A lifting platform slides on three upright posts, and each post needs a foot. Measure from the foot's seat: a machined flat, 61 mm across, with a 24 mm bore through the 7 mm of steel that remains under it.

The post is 20 mm ground shafting (h6), hardened outside and soft in the core. Its top must end up 246 mm above the seat. A ball bushing, 32 mm outside, runs on it. With the platform down, the bushing's lower end is 143 mm above the seat; 1 mm further down your piece must stop it.

Worst loads are 300 N sideways at 224 mm height, and 7 kN straight down if the drive runs the platform into the stop. The posts must stand parallel to one another. Build rate: 900 pieces a year.

Being the lower stop settles the height: 142 mm above the seat. The column has the bushing's own 32 mm diameter, so the two meet over a full ring. At 7 kN that ring of about 408 mm² sees 17 MPa, which 6061 takes easily, and the alloy turns quickly.

The post sits 50 mm deep in a 20.02 mm socket. An M8 screw comes up the middle from below and draws it down onto the socket's floor. The screw's head hides in a 15 mm bore, 36 mm up, so a 70 mm screw reaches 14 mm into the post.

At the foot, 300 N × 224 mm makes 67 Nm. The 32 mm column with its 15 mm bore has 3,060 mm³, so the stress is 22 MPa.

A 60 mm flange, 10 thick, spreads this on the seat with three M6 screws on a 46 mm circle. A spigot of 23.96 mm centres it in the bore. It is 4 mm long and stays inside the steel.

CAD program (CadQuery, mm):

```python
"""Pedestal."""

import cadquery as cq

CLEAR = {3: 3.4, 4: 4.5, 5: 5.5, 6: 6.6, 8: 9, 10: 11, 12: 12.5}
LEAD_IN = 0.5
BASE_Z = 25
BASE_T = 8
DECK = BASE_Z + BASE_T
OVERRUN = 1  # from each end of the stroke, where a limit sensor switches, to its hard stop
FRAME_Z = 217
NUT_L = 42
FOOT_FLANGE_T = 10
SPIGOT_H = 4
SPIGOT_FIT = 0.04
SPOT_DEPTH = 1
POST_D = 20
POST_SOCKET = 50
PEDESTAL_D, PEDESTAL_FLANGE, PEDESTAL_CIRCLE, PEDESTAL_SPIGOT, PEDESTAL_CBORE, PEDESTAL_HEAD_ROOM = 32, 60, 46, 24, 36, 15
NUT_Z, COLUMN_Z = FRAME_Z - NUT_L, DECK - SPOT_DEPTH
PEDESTAL_TOP = NUT_Z - OVERRUN


def section(points):
    """Half section (diameter, height) of a round piece."""
    return cq.Workplane("XZ").polyline([(d / 2, z) for d, z in points]).close()


def flanged_foot(bore, flange, body):
    """Lower part of the half section of a column that stands in a seat of the base plate."""
    spigot, c = bore - SPIGOT_FIT, LEAD_IN
    return [
        (spigot - 2 * c, -SPIGOT_H),
        (spigot, c - SPIGOT_H),
        (spigot, 0),
        (flange - 2 * c, 0),
        (flange, c),
        (flange, FOOT_FLANGE_T - c),
        (flange - 2 * c, FOOT_FLANGE_T),
        (body, FOOT_FLANGE_T),
    ]


def make_pedestal():
    top, c, seat = PEDESTAL_TOP - COLUMN_Z, LEAD_IN, POST_D + 0.02  # takes ground shafting h6
    inside = [
        (POST_D + 2 * c, top),
        (seat, top - c),
        (seat, top - POST_SOCKET),
        (CLEAR[8], top - POST_SOCKET),
        (CLEAR[8], PEDESTAL_CBORE),
        (PEDESTAL_HEAD_ROOM, PEDESTAL_CBORE),
        (PEDESTAL_HEAD_ROOM, -SPIGOT_H),
    ]
    outside = [
        *flanged_foot(PEDESTAL_SPIGOT, PEDESTAL_FLANGE, PEDESTAL_D),
        (PEDESTAL_D, top - c),
        (PEDESTAL_D - 2 * c, top),
    ]
    pedestal = section([*outside, *inside]).revolve(360, (0, 0, 0), (0, 1, 0))
    holes = (
        cq.Workplane("XY")
        .polarArray(PEDESTAL_CIRCLE / 2, 90, 360, 3)
        .circle(CLEAR[6] / 2)
        .extrude(FOOT_FLANGE_T)
    )
    return pedestal.cut(holes)


result = make_pedestal()
```
